Two thin tubes run the length of a robot's aluminium forearm and turn the wrist's gears. Each needs an end piece that joins it to a pinion's shaft. Distances are from the shaft's tip, positive toward its gear.
- Tube: steel, 31.75 mm outside, 28.575 bore, ending at −10 mm.
- Shaft: 14.98 mm diameter up to a shoulder at +34. A key, 5 mm wide, runs from +4 to +24.
- A circlip sits at +37, in a housing bore of 35 mm that begins at +28.
- Peak torque 18 N m, reversing, at up to 6830 rpm; the piece must run true with the tube.
- As it warms, the forearm outgrows the tube by 0.4 mm. This must not load the bearings.
- The motor and tube are pushed in from behind, blind.
- 600 a year, two per robot.

Growth and blind fitting both call for a sliding joint at the shaft, so the tube's end must be the fixed one.

The hub is turned from C45, 60 mm long. A 20 mm spigot, 0.05 mm under the tube's bore, is bonded in. At 18 N m the bond carries 1260 N over 1790 mm², only 0.7 MPa. A 4 mm collar of the tube's own diameter sets how far it goes in. Spigot and bore are turned in one chucking, so the tube runs true.

The 15 mm bore goes right through, with a broached keyway for the 5 mm key. The hub covers 30 mm of the shaft, the whole key included, and stops 4 mm short of the shoulder. The 0.4 mm of growth only draws it back from there, and the key, which ends 6 mm inside the hub, stays covered. A chamfer of 1 mm at the mouth helps it find the shaft.

Beyond the collar the body is 26 mm thick. It clears the 35 mm housing bore and leaves 3.2 mm over the keyway.

The model, in FreeCAD:

```python
"""Pinion hub. z runs toward the gear from the spigot's end, which lies 30 mm behind the shaft's tip."""

import math
import FreeCAD as App
import Part
from FreeCAD import Vector

KEY = {4: (4, 2.5, 1.8), 5: (5, 3, 2.3), 6: (6, 3.5, 2.8), 8: (7, 4, 3.3), 10: (8, 5, 3.3)}  # DIN 6885, by width: height, depth in the shaft, in the hub
SHAFT_END = 15
CONNECTING_TUBE, BOND = (31.75, 28.575), 0.05  # so thin a tube whirls at 9500 rpm, and turns at 6830 at most; play of its bonded hubs


def stepped(start, *steps, edge=0.5):
    """Corners (radius, z) of a turned contour from steps (diameter, up to z). Its outer corners are chamfered by edge; a negative edge makes it a bore."""
    corners, radii = [], [d / 2 for d, _ in steps]
    for k, (r, z0, z1) in enumerate(zip(radii, [start, *(z for _, z in steps)], (z for _, z in steps))):
        for z, other, way in ((z0, k - 1, 1), (z1, k + 1, -1)):
            drop = (r - radii[other]) * math.copysign(1, edge) if 0 <= other < len(radii) else 9
            c = min(abs(edge), max(drop, 0) / 3)
            corners += [(r - math.copysign(c, edge), z), (r, z + way * c)][::way] if c else [(r, z)]
    return corners


def turned(outer, inner):
    """Revolves an outer and an inner contour, both with z rising, into a solid."""
    points = [Vector(r, 0, z) for r, z in [*outer, *inner[::-1]]]
    profile = Part.Face(Part.makePolygon([*points, points[0]]))
    return profile.revolve(Vector(0, 0, 0), Vector(0, 0, 1), 360)


def broach(hub, bore, width, start, end, form=KEY):
    """Cuts a hub's keyway, on the +x side."""
    return hub.cut(Part.makeBox(bore / 2 + form[width][2], width, end - start + 2, Vector(0, -width / 2, start - 1)))


HUB_GRIP = 20
PINION_HUB_SHAPE = stepped(0, (CONNECTING_TUBE[1] - BOND, HUB_GRIP), (CONNECTING_TUBE[0], HUB_GRIP + 4), (26, 60)), stepped(0, (SHAFT_END, 60), edge=-1)


def keyed_hub(shape, key):
    hub = turned(*shape)
    return broach(hub, 2 * min(r for r, _ in shape[1]), key, 0, shape[0][-1][1])


result = keyed_hub(PINION_HUB_SHAPE, 5)
Part.show(result)
```
